One satellite rides to orbit on top of another. This part stands between the lower one's top deck and the three release units that hold the passenger. One a year.

Origin on the deck's surface, at its centre, in mm.
- Release units at radius 170, at 90, 210 and 330 degrees. Each has an M16 nose 20 long, and a lead that must go straight down into the deck.
- The deck has M6 threads 122 out along those three directions, 20 to each side. It has more at 95 out along 30, 150 and 270 degrees, 45 to each side.
- Antennas up to 80 tall stand on the deck under the passenger. The release units lift it nearly 20 more.
- The passenger presses with 4,170 N down and 4,170 N sideways at once, 175 above the release units' seats.
- It must be light.

The sideways load overturns the passenger with 730 N m. Shared by three seats at radius 170, that is 2.9 kN, and with a third of the weight the worst seat sees 4.3 kN.

Three seats suggest a triangle. I mill it from 6061-T6 plate in one set-up, 80 high so that the seats are level with the tallest antenna. The corners have a 28 radius centred on the seats and stay solid, so the load goes straight down. Each is threaded M16 for 24 mm, and the 14 mm drill hole runs on to the deck for the lead.

Between the corners only a 4 mm wall and an 8 mm floor remain. The floor takes the twelve M6 screws inside the wall, where a key reaches them from above. A window of 130 in the floor saves another 0.29 kg. The pocket's corners have a 12 radius, so a stout cutter reaches 72 deep.

The model, in build123d:

```python
"""Companion adapter."""

import math
from build123d import *

PITCH = {3: 0.5, 4: 0.7, 5: 0.8, 6: 1, 8: 1.25, 10: 1.5, 12: 1.75, 16: 2}  # ISO coarse
CLEAR = {3: 3.4, 4: 4.5, 5: 5.5, 6: 6.6, 8: 9, 12: 13.5, 16: 17.5}  # ISO 273 medium
ADAPTER_R, ADAPTER_BOSS, ADAPTER_H, ADAPTER_WALL, ADAPTER_FLOOR = 170, 56, 80, 4, 8
ADAPTER_SCREWS, ADAPTER_SIDE_SCREWS, ADAPTER_WINDOW = (122, 20), (95, 45), 130
FROM_BASE = (Align.CENTER, Align.CENTER, Align.MIN)
CUT = Mode.SUBTRACT


def cos(a):
    return math.cos(math.radians(a))


def sin(a):
    return math.sin(math.radians(a))


def polar(r, a, z=0):
    return Vector(r * cos(a), r * sin(a), z)


def circle_of(d, count, start=0):
    return [(d / 2 * cos(start + k * 360 / count), d / 2 * sin(start + k * 360 / count)) for k in range(count)]


def rod(d, z0, z1, mode=Mode.ADD):
    with Locations((0, 0, z0)):
        Cylinder(d / 2, z1 - z0, align=FROM_BASE, mode=mode)


def tapped(d, depth, drilled=0):
    """A thread from z = 0 downward, with the tap drill's hole under it."""
    rod(d, -depth, 0, CUT)
    if drilled:
        rod(round(d - PITCH[d], 1), -drilled, 0, CUT)


ADAPTER_SEATS = circle_of(2 * ADAPTER_R, 3, 90)
ADAPTER_HOLES = [tuple(polar(out, a + turn) + polar(s * across, a + turn + 90))[:2]
                 for turn, (out, across) in ((0, ADAPTER_SCREWS), (60, ADAPTER_SIDE_SCREWS)) for a in (90, 210, 330) for s in (-1, 1)]

with BuildPart() as adapter:
    with BuildSketch() as outline:
        RegularPolygon(ADAPTER_R + ADAPTER_BOSS, 3, rotation=90)
        fillet(outline.vertices(), ADAPTER_BOSS / 2)
    extrude(amount=ADAPTER_H)
    with BuildSketch(Plane.XY.offset(ADAPTER_FLOOR)) as pocket:
        RegularPolygon(ADAPTER_R + ADAPTER_BOSS - 2 * ADAPTER_WALL, 3, rotation=90)
        RegularPolygon(2 * ADAPTER_R - ADAPTER_BOSS, 3, rotation=270, mode=Mode.INTERSECT)
        fillet(pocket.vertices(), 12)
    extrude(amount=ADAPTER_H, mode=CUT)
    rod(ADAPTER_WINDOW, 0, ADAPTER_FLOOR, CUT)
    with Locations(*ADAPTER_HOLES):
        rod(CLEAR[6], 0, ADAPTER_FLOOR, CUT)
    with Locations(*[(x, y, ADAPTER_H) for x, y in ADAPTER_SEATS]):
        tapped(16, 24, ADAPTER_H)

result = adapter.part
```
